Job: a raised strip along the top of each of three cross members in a saw bed, steel tubes with a 6 mm wall, to which guides and table supports are screwed. All positions are along the strip from its mid-length, on its centre line.

- Guide rail, 23 wide, from -70 to 710: thirteen M6 screws at a pitch of 60, from -40 to 680.
- Linear actuator, 60 wide: M6 at -207 and -163. Only two of the three strips carry it.
- Fixed table support, 50 wide, from -660 to -230: M10 at -620 and -370.
- Screws reach 12 mm into the strip.
- Decks 3 mm thick, with screw heads 3.3 mm high, lie on both sides, 60 mm apart. The guides must clear them.
- The member is 1,460 mm long between the bed's sides.
- Load: up to 2.5 kN downwards on one strip.

Sixty a year.

The threads decide the thickness. The members are thin-walled tube, too thin for these screws, so a solid bar is welded on top. At 14 mm it gives the full 12 mm of thread, and every hole can be tapped right through, which leaves no blind holes to collect chips.

The same 14 mm lifts the guides 7.7 mm above the deck's screw heads.

At 50 mm wide the bar carries the whole width of the table support and leaves 5 mm to each deck. It is 1,430 mm long, so 15 mm stays free at each end for welding, and the rail still lies on it completely.

It is S235 flat bar, sawn, drilled and tapped. Rolled bar is not flat enough for the guides, and welding bows it further. So it starts 16 mm thick, and its top is milled to 14 mm once it is welded to its member, before the member goes into the bed. Any tilt or difference in height then left between the three strips is taken out with shims when the guides and table supports are fitted. All three have the same holes, and the two for the actuator stay empty in one. That costs less than keeping two versions.

CAD program (build123d, mm):

```python
"""Cross seat."""

from build123d import *

UP = Vector(0, 0, 1)
DOWN = -UP
PITCH = {3: 0.5, 4: 0.7, 5: 0.8, 6: 1, 8: 1.25, 10: 1.5, 12: 1.75, 16: 2, 20: 2.5, 24: 3}
THROUGH = 1200
WIDTH_RAIL = (780, 13, 60)
BED = (4300, 1700)
BED_TUBE = (120, 120, 8)
BED_INSIDE = BED[1] / 2 - BED_TUBE[0]
CROSS_SEAT = (50, 14)
TABLE_YS = {-1: -270, 1: 260}
WIDTH_RAIL_Y = 320
PACKER_BOLTS = (100, 350)
LOCATOR_Y = -185


def pm(half, about=0):
    return about - half, about + half


def spaced(count, pitch, about=0):
    return tuple(about + (k - (count - 1) / 2) * pitch for k in range(count))


def grid(xs, ys, zs):
    """Every point with one of these x, y and z."""
    xs, ys, zs = (v if isinstance(v, tuple) else (v,) for v in (xs, ys, zs))
    return [Vector(x, y, z) for x in xs for y in ys for z in zs]


def block(xs, ys, zs, mode=Mode.ADD, r=0, along=Axis.Z):
    """A box between two x, y and z; r rounds its edges along one axis."""
    with BuildPart(mode=Mode.PRIVATE) as box:
        with Locations((sum(xs) / 2, sum(ys) / 2, sum(zs) / 2)):
            Box(*(abs(b - a) for a, b in (xs, ys, zs)))
        if r:
            fillet(box.edges().filter_by(along), r)
    add(box.part, mode=mode)


def bosses(points, d, length, way=UP, mode=Mode.ADD):
    with Locations(*[Plane(point, z_dir=way) for point in points]):
        Cylinder(d / 2, length, align=(Align.CENTER, Align.CENTER, Align.MIN), mode=mode)


def holes(points, d, way=DOWN, depth=None):
    """Holes from these mouths, or through everything on their line."""
    if not depth:
        points, depth = [point - way * THROUGH for point in points], 2 * THROUGH
    bosses(points, d, depth, way, Mode.SUBTRACT)


def tapped(points, size, way=DOWN, depth=None):
    """Metric threads at their major diameter; a blind one is drilled three pitches deeper."""
    holes(points, size, way, depth)
    if depth:
        holes(points, round(size - PITCH[size] + 0.01, 1), way, depth + 3 * PITCH[size])


def locator_screws(xs, z):
    return grid(xs, pm(22, LOCATOR_Y), z)


def packer_bolts(z):
    return grid(0, tuple(TABLE_YS[-1] - y for y in PACKER_BOLTS), z)


with BuildPart() as seat:
    block(pm(CROSS_SEAT[0] / 2), pm(BED_INSIDE - 15), (0, CROSS_SEAT[1]))
    tapped(grid(0, spaced(*WIDTH_RAIL[1:], WIDTH_RAIL_Y), 0) + locator_screws(0, 0), 6)
    tapped(packer_bolts(0), 10)

result = seat.part
```
